- Hold a road wheel at its distance from the bearing on a turning axle, in a tracked robot's running gear.
- From the track's middle, the bearing's outer face is at 19 mm and the wheel's web at 55 mm.
- The axle is Ø15. It has spanner flats between 40 and 50 mm, which the part may cover.
- The bearing's inner ring is 21.4 mm across at its face; beyond it lies a rubber seal that must not be touched.
- An M12 nut outside the wheel clamps wheel, part and inner ring together. Allow 10 kN.
- It must slide off by hand after a season in mud.
- 960 a year.

The clamp force has to pass from wheel to inner ring and touch nothing else. That makes the part a plain sleeve, 55 − 19 = 36 mm long.

Its outside is 21 mm, just within the ring's 21.4, so it presses on nearly the whole ring and stays off the seal. The bore is 15.2 mm: the 0.2 mm of play lets it slide over axle and flats, and the axle still centres it well enough for a part that only takes thrust.

With 0.3 mm chamfers on the outer edges, each end has about 145 mm² of face, and the bevelled bores of its neighbours leave some 125 of it in contact. At 10 kN that is 80 MPa, well within 6061-T6, so steel isn't needed. It is turned and parted from bar, then anodised against mud and water.

The model, in OpenSCAD:

```openscad
// Wheel spacer. z = 0 is its end at the bearing, 19 mm from the track's middle.

$fn = 96;

BEARING_6202 = [15, 35, 11, 21.4];  // bore, outside, width, inner ring
TRACK_W = 140;
WHEEL_W = 40;
WEB_T = 4;
DISH = 11;
WHEEL_IN = TRACK_W / 2 - WHEEL_W;  // from the track's middle to a wheel
WEB_AT = WHEEL_W - DISH - WEB_T;
BEARING_FACE = 19;  // from the track's middle to the outer face of a hub bearing
WHEEL_SPACER_L = WHEEL_IN + WEB_AT - BEARING_FACE;
WHEEL_SPACER_D = 21;

SPACER_PLAY = 0.2;
CHAMFER = 0.3;
shaft = BEARING_6202[0];
d = WHEEL_SPACER_D;
length = WHEEL_SPACER_L;
eps = 0.01;

// A cylinder on the z axis, with both outer rims chamfered.
module barrel(d, z0, z1, c) {
    rotate_extrude()
        polygon([
            [0, z0],
            [d / 2 - c, z0],
            [d / 2, z0 + c],
            [d / 2, z1 - c],
            [d / 2 - c, z1],
            [0, z1]
        ]);
}

module bore(d, z0, z1) {
    translate([0, 0, z0 - eps])
        cylinder(d = d, h = z1 - z0 + 2 * eps);
}

difference() {
    barrel(d, 0, length, CHAMFER);
    bore(shaft + SPACER_PLAY, 0, length);
}
```
